A band round the top of a delivery robot glows blue, and its upper face carries the lid's seal and the rim of a removable food bin.

Datum: the body's top edge, x from the centre line, y rearward from midway between the axles.
- Body outline there: 386 mm wide, from y = -206 to 242, with large round corners. Inside it a roof stands 5 mm higher.
- Upper face needed 13 mm above the datum. A blue LED strip, 3 mm high, runs beneath it.
- Bin: 329 mm square at y = 38.5, with grips 350 mm wide over 90 mm of its length. Allow 2.5 mm of play.
- Lid arms need openings of 28 x 47 mm at (±58, -158.5); the lock's striker needs 31 x 10 mm at (0, 218.5).
- M4 threads below: (±94, -158) and (±88, 222).
- Spacers, 10 mm across, carry the upper face at these four screws, and its sides at (±174.5, -42) and (±174.5, 146).
- Bin and food, 120 N at worst. Rain, sun, knocks. 200 a year.

The band must pass light and survive knocks, which points to translucent polycarbonate, UV-stabilised against the sun. It is wide, shallow and open below, so it is vacuum-formed from 3 mm sheet over one tool, then trimmed and routed. The finished wall is 2.5 mm.

The skirt starts 1.5 mm above the body's edge, so the two never rub, and rises to the 13 mm that the lid needs. Its sides lean in by one in six, which frees the part from the tool. The upper edge is rounded by 6 mm. On its four screws alone each side would span 380 mm and sag onto the body under the bin; the spacers at the sides cut the longest span to 188 mm.

The bin's opening is 334 mm square, widened to 355 mm at the grips, which gives the 2.5 mm of play. At the sides about 24 mm of rim remains, and about 13.5 mm beside the grips. The rounded edge takes 5 mm of each, which leaves 19 mm flat for bin flange and seal, and 8.5 mm beside the grips, enough for the 6 mm seal that runs there alone. Separate openings for the arms and the striker keep the face whole between them, so the seal can run round them all in one ring. Four 4.5 mm holes take the M4 screws.

CAD program (CadQuery, mm):

```python
"""Blue rim. z is measured from the ground: the body's top edge lies at 490."""

import cadquery as cq

SIDES = (1, -1)  # left, right
REAR = 242
BODY_TOP = 490
RIM_TOP, RIM_WALL = 503, 2.5
RIM_ROW = (BODY_TOP + 1.5, 193, -206, REAR, 110, 88)  # trimmed clear of the body
RIM_SCREWS = [(side * x, y) for x, y in ((94, -158), (88, 222)) for side in SIDES]
BIN_ROW = (RIM_TOP, 164.5, -126, 203, 9, 16)
BIN_PLAY = 2.5  # in the rim, at each side: it takes 1.5 % of scatter in the shrinkage
BIN_Y = sum(BIN_ROW[2:4]) / 2
GRIP = (90, 38)
GRIP_X = 175
NECK_X = 63
NECK_T = 10
LOCK_Y = 221


def pads(spots, width, height, radius):
    return (
        cq.Workplane("XY", origin=(0, 0, RIM_TOP))
        .pushPoints(spots)
        .rect(width, height)
        .extrude(-RIM_WALL)
        .edges("|Z")
        .fillet(radius)
    )


def plan(row, inset=0, rise=0):
    """The outline of a row, set in all round."""
    z, half, nose, tail, nose_r, tail_r = row
    x, front, back = half - inset, nose + inset, tail - inset
    return (
        cq.Sketch()
        .polygon([(x, front), (x, back), (-x, back), (-x, front), (x, front)])
        .vertices("<Y")
        .fillet(nose_r - inset)
        .reset()
        .vertices(">Y")
        .fillet(tail_r - inset)
        .reset()
        .moved(cq.Location(cq.Vector(0, 0, z + rise)))
    )


def rim_form(wall, skirt=0):
    """The blue rim's outside, or the tool inside it, run on below the trim line by skirt."""
    high = RIM_TOP - RIM_ROW[0] - wall
    return (
        cq.Workplane("XY")
        .placeSketch(plan(RIM_ROW, wall - skirt / 6, -skirt), plan(RIM_ROW, wall + high / 6, high))
        .loft(ruled=True)
        .faces(">Z")
        .edges()
        .fillet(6 - wall)
    )


bin_opening = cq.Workplane("XY").placeSketch(plan(BIN_ROW, -BIN_PLAY)).extrude(-RIM_WALL)
screw_holes = (
    cq.Workplane("XY", origin=(0, 0, RIM_TOP))
    .pushPoints(RIM_SCREWS)
    .circle(4.5 / 2)
    .extrude(-RIM_WALL)
)

result = (
    rim_form(0)
    .cut(rim_form(RIM_WALL, 1))
    .cut(bin_opening.union(pads([(0, BIN_Y)], 2 * (GRIP_X + BIN_PLAY), GRIP[0] + 4 * BIN_PLAY, 7)))
    .cut(pads([(side * (NECK_X - 5), -158.5) for side in SIDES], NECK_T + 18, 47, 3.5))  # for the lid arms
    .cut(pads([(0, LOCK_Y - 2.5)], 31, 10, 3))  # for the striker
    .cut(screw_holes)
)
```
